Needed: the rigid part of a driven wheel for a small indoor robot, 8,000 a year. It carries a rubber tyre and goes straight on the gearmotor's output. Distances are from the gearbox's outer face, along the axle.

- The output stub is 5.4 mm in diameter with flats 3.7 mm apart, and 9 mm long. The wheel must push on and pull off by hand.
- Mounting screw heads reach out to 5.4 mm, and up to 25.1 mm from the axle.
- The tyre is centred at 19.8 mm and is 26 mm wide. Its beads are 47.4 mm inside when free, and their outer faces are 23.6 mm apart. Outside the beads its edges leave room up to 52.2 mm diameter.
- Worst loads: 25 N upward at the tyre's centre, and 0.078 N m of torque.

The tyre and the screw heads put the wheel's inner face at 6.8 mm, where only 2.2 mm of stub is left. So the hub runs 5.8 mm further in, stops 1 mm short of the gearbox, and grips 8 mm of stub.

Its socket follows rounds and flats, 0.06 mm tight. With 25 N acting 14.7 mm from the middle of the grip, the socket's edge sees about 12 MPa across its narrow side, which ABS bears.

The rim is injection moulded. The tyre sits on a 49.2 mm seat, which stretches the beads by 1.8 mm, between two flanges 52 mm across and 1.2 mm thick. That groove needs two slides in the mould.

Walls stay thin so that they cool evenly: the barrel starts at 1.2 mm, and the five spokes are hollow channels with 1.2 mm sides and a 1.1 mm rib behind each. The hub is cored beyond the socket for the same reason.

CAD program (CadQuery, mm):

```python
"""Rim. z is its axle, from the wheel's inner face outward; that face lies 6.8 mm out from the gearbox's outer face.

GEARBOX_Y and WHEEL_Y are measured from the robot's middle plane.
"""

import cadquery as cq

GEARBOX_Y = 29.7  # inboard face of the gearboxes
WHEEL_Y = 55.3  # inboard face of the wheels, clear of the mount screws' heads
TYRE_W = 26
BOX_T = 18.8
STUB_D, STUB_FLATS, STUB_L = 5.4, 3.7, 9
STUB_PRESS, WHEEL_GRIP = 0.06, 8  # the socket grips with its whole wall, rounds and flats, over this length
RIM_D, RIM_SEAT, FLANGE_T = 52, 49.2, 1.2
RIM_BORE_IN, RIM_BORE_OUT, RING_D, RING_Z, RING_T = 46.8, 45, 42, 19, 1.5
SPOKES, SPOKE_Z, SPOKE_T, SPOKE_R = 5, 25, 1.8, 21.4
SPOKE_WALL, SPOKE_DRAFT = 1.2, 2
SPOKE_TIP, SPOKE_ROOT, STAR_R, DIMPLE_R, DIMPLE_D = 5.2, 11, 12.6, 15, 1.6
DISH_D, DISH_Z, BUTTON_D, BUTTON_Z = 17.4, 20.5, 9.4, 22.5
HUB_D, HUB_CHAMFER = 9, 0.5
HUB_FLOOR = GEARBOX_Y + BOX_T + STUB_L - WHEEL_Y  # the stub's tip stops on this floor
HUB_OUT = WHEEL_GRIP - HUB_FLOOR
HUB_CORE, RIB_T, RIB_Z = 3.4, 1.1, 14


def flatted(diameter, flats):
    """A circle with two flats that face y."""
    return cq.Sketch().circle(diameter / 2).rect(diameter + 1, flats, mode="i")


def stub_seat():
    return flatted(STUB_D - STUB_PRESS, STUB_FLATS - STUB_PRESS)


def spoke_star(inset, top):
    """The five spokes as a solid that stands on the ring, that far inside their flanks."""
    spoke = [(STAR_R - 2, -SPOKE_ROOT / 2), (SPOKE_R + 1.6, -SPOKE_TIP / 2), (SPOKE_R + 1.6, SPOKE_TIP / 2), (STAR_R - 2, SPOKE_ROOT / 2)]
    outline = cq.Sketch().circle(STAR_R)
    for i in range(SPOKES):
        outline = outline.polygon(spoke + spoke[:1], angle=i * 360 / SPOKES)
    corners = cq.selectors.BoxSelector((-STAR_R - 1, -STAR_R - 1, -1), (STAR_R + 1, STAR_R + 1, 1))
    outline = outline.clean().reset().vertices(corners).fillet(2.5).reset()
    if inset:
        outline = outline.wires().offset(-inset, mode="i").reset()
    return (
        cq.Workplane("XY", origin=(0, 0, RING_Z + RING_T))
        .placeSketch(outline)
        .extrude(top - RING_Z - RING_T, taper=SPOKE_DRAFT)
    )


flange, seat, ring = RIM_D / 2, RIM_SEAT / 2, RING_D / 2
under = SPOKE_Z - SPOKE_T

hollow = spoke_star(SPOKE_WALL, under).intersect(
    cq.Workplane(obj=cq.Solid.makeCone(ring, ring - 0.1, under - RING_Z - RING_T, cq.Vector(0, 0, RING_Z + RING_T)))
)

# the tips run down to the barrel
tips = (
    cq.Workplane("XZ")
    .polyline([(SPOKE_R, SPOKE_Z), (SPOKE_R + 2, under - 1), (SPOKE_R + 2, SPOKE_Z)])
    .close()
    .revolve()
)
dimple = cq.Solid.makeCone(DIMPLE_D / 2 - 0.2, DIMPLE_D / 2, 0.4)
dimples = (
    cq.Workplane("XY", origin=(0, 0, SPOKE_Z - 0.4))
    .polarArray(DIMPLE_R, 0, 360, SPOKES)
    .eachpoint(lambda loc: dimple.moved(loc), useLocalCoordinates=True)
)
star = spoke_star(0, SPOKE_Z).cut(hollow).cut(tips).cut(dimples)

rib = (
    cq.Workplane("YZ")
    .polyline([(-RIB_T / 2, RIB_Z), (RIB_T / 2, RIB_Z), (RIB_T / 2 + 0.15, under + 0.5), (-RIB_T / 2 - 0.15, under + 0.5)])
    .close()
    .extrude(seat - 0.6)
    .intersect(
        cq.Workplane("XZ")
        .polyline([(HUB_D / 4, RIB_Z), (seat, RING_Z - 2), (seat, RING_Z + 1), (SPOKE_R, under + 0.5), (HUB_D / 4, under + 0.5)])
        .close()
        .extrude(RIB_T, both=True)
    )
)

barrel = (
    cq.Sketch()
    .polygon([
        (RIM_BORE_IN / 2, 0), (flange, 0), (flange, FLANGE_T - 0.1), (seat, FLANGE_T), (seat, TYRE_W - FLANGE_T), (flange, TYRE_W - FLANGE_T + 0.1),
        (flange, TYRE_W), (RIM_BORE_OUT / 2 + 0.3, TYRE_W), (RIM_BORE_OUT / 2, RING_Z + RING_T), (ring, RING_Z + RING_T), (ring + 0.1, RING_Z),
        (RIM_BORE_IN / 2 - 0.3, RING_Z), (RIM_BORE_IN / 2, 0),
    ])
    .vertices(">Y")
    .fillet(0.7)
    .reset()
)
rim = cq.Workplane("XZ").placeSketch(barrel).revolve().union(star)
for i in range(SPOKES):
    rim = rim.union(rib.rotate((0, 0, 0), (0, 0, 1), i * 360 / SPOKES))

# hub, and the back of the dish
hub = (
    cq.Workplane("XZ")
    .polyline([(0, -HUB_OUT), (HUB_D / 2, -HUB_OUT), (HUB_D / 2 + 0.4, RING_Z), (DISH_D / 2 + 0.3, RING_Z), (DISH_D / 2 + 1.3, under + 0.5), (0, under + 0.5)])
    .close()
    .revolve()
)
# the dish round its button, and the hub's core
dish = (
    cq.Workplane("XZ")
    .polyline([(0, BUTTON_Z), (BUTTON_D / 2 - 0.4, BUTTON_Z), (BUTTON_D / 2, DISH_Z), (DISH_D / 2 - 1, DISH_Z), (DISH_D / 2, SPOKE_Z), (0, SPOKE_Z)])
    .close()
    .revolve()
)
core = (
    cq.Workplane("XZ")
    .polyline([(0, HUB_FLOOR), (HUB_CORE / 2, HUB_FLOOR), (HUB_CORE / 2 - 0.2, DISH_Z), (0, DISH_Z)])
    .close()
    .revolve()
)
socket = cq.Workplane("XY", origin=(0, 0, -HUB_OUT)).placeSketch(stub_seat()).extrude(WHEEL_GRIP)
rim = rim.union(hub).cut(dish).cut(core).cut(socket)
rim = rim.faces("<Z").edges().chamfer(HUB_CHAMFER)

result = rim
```
